Please design the back of a bench chiller's cabinet. It closes the rear, lets warm air out and carries the mains inlet, whose plug is pushed and pulled by hand.

Everything is measured from the middle of the bottom edge, seen from outside:
- The gap between the side panels is 160.8 mm wide and 492 high.
- Frame threads M4 at ±70, at heights 12.5, 297.5 and 463, directly behind the panel.
- Mains inlet, IEC 60320 C14, snap-in: cut-out 27.5 wide × 31.5 high, centred 40 to the right and 285 up; its flange is 31 × 35.
- An M4 earth connection inside, at 0 across and 296 up.
- The top cover's skirt hangs over the panel down to 482.

The bay that needs air lies below 290. Protection is IP20. The panel must come off for service. We build 2,000 a year.

Frame threads lie directly behind the panel at three heights, so it can stay flat: 1 mm steel, turret-punched and powder coated, with no fold. At 159.2 mm wide it leaves 0.8 mm at each side.

Six M4 screws hold it. The middle pair matters most for the plug: one screw sits only about 32 mm from the inlet's centre, so the thin sheet hardly gives there. All six heads stay below the cover's skirt, and the panel comes off with the cover in place.

The air leaves through 181 square holes of 10 mm at 13 mm pitch, about 181 cm² in all. A 12.5 mm ball cannot enter. The top rows stop short on the right, which leaves solid sheet round the inlet for its snaps.

A 4 mm hole takes a flush M4 stud for the earth lead, because paint would make the screws alone a doubtful earth for a panel with a mains inlet.

The model, in CadQuery:

```python
"""Rear panel, seen from outside. Heights are from the floor, 24 below the panel's bottom edge."""

import cadquery as cq

BOTTOM = 24
TOP = 516
SKIN, SEAM = 1, 0.4  # panels; half the gap between two panels
END_W = 160
END_SCREW_Y, LOW_SCREW_Z, MID_SCREW_Z, HIGH_SCREW_Z = 70, 36.5, 321.5, 487
VENT, VENT_PITCH, VENT_TOP = 10, 13, 301
END_CROWN = [".#.####.#.", "##########", ".########."]
REAR_VENTS = [".#.##.....", "#####.....", ".#########"] + ["#" * 10] * 14 + END_CROWN[::-1]
INLET_AT = (40, 309)
INLET_CUT = (27.5, 31.5)
EARTH_AT = (0, 320)

FRAME_SCREWS = [(k * END_SCREW_Y, z) for z in (LOW_SCREW_Z, MID_SCREW_Z, HIGH_SCREW_Z) for k in (-1, 1)]


def vents(rows):
    return [((i - (len(row) - 1) / 2) * VENT_PITCH, VENT_TOP - k * VENT_PITCH)
            for k, row in enumerate(rows) for i, mark in enumerate(row) if mark == "#"]


result = (
    cq.Workplane("XY")
    .moveTo(0, (BOTTOM + TOP) / 2)
    .rect(END_W - 2 * SEAM, TOP - BOTTOM)
    .extrude(-SKIN)
    .pushPoints(FRAME_SCREWS)
    .hole(4.5)
    .pushPoints([EARTH_AT])
    .hole(4)
    .pushPoints(vents(REAR_VENTS))
    .rect(VENT, VENT)
    .cutBlind(-SKIN)
    .pushPoints([INLET_AT])
    .rect(*INLET_CUT)  # IEC 60320 C14 with fuse, snap-in
    .cutBlind(-SKIN)
)
```
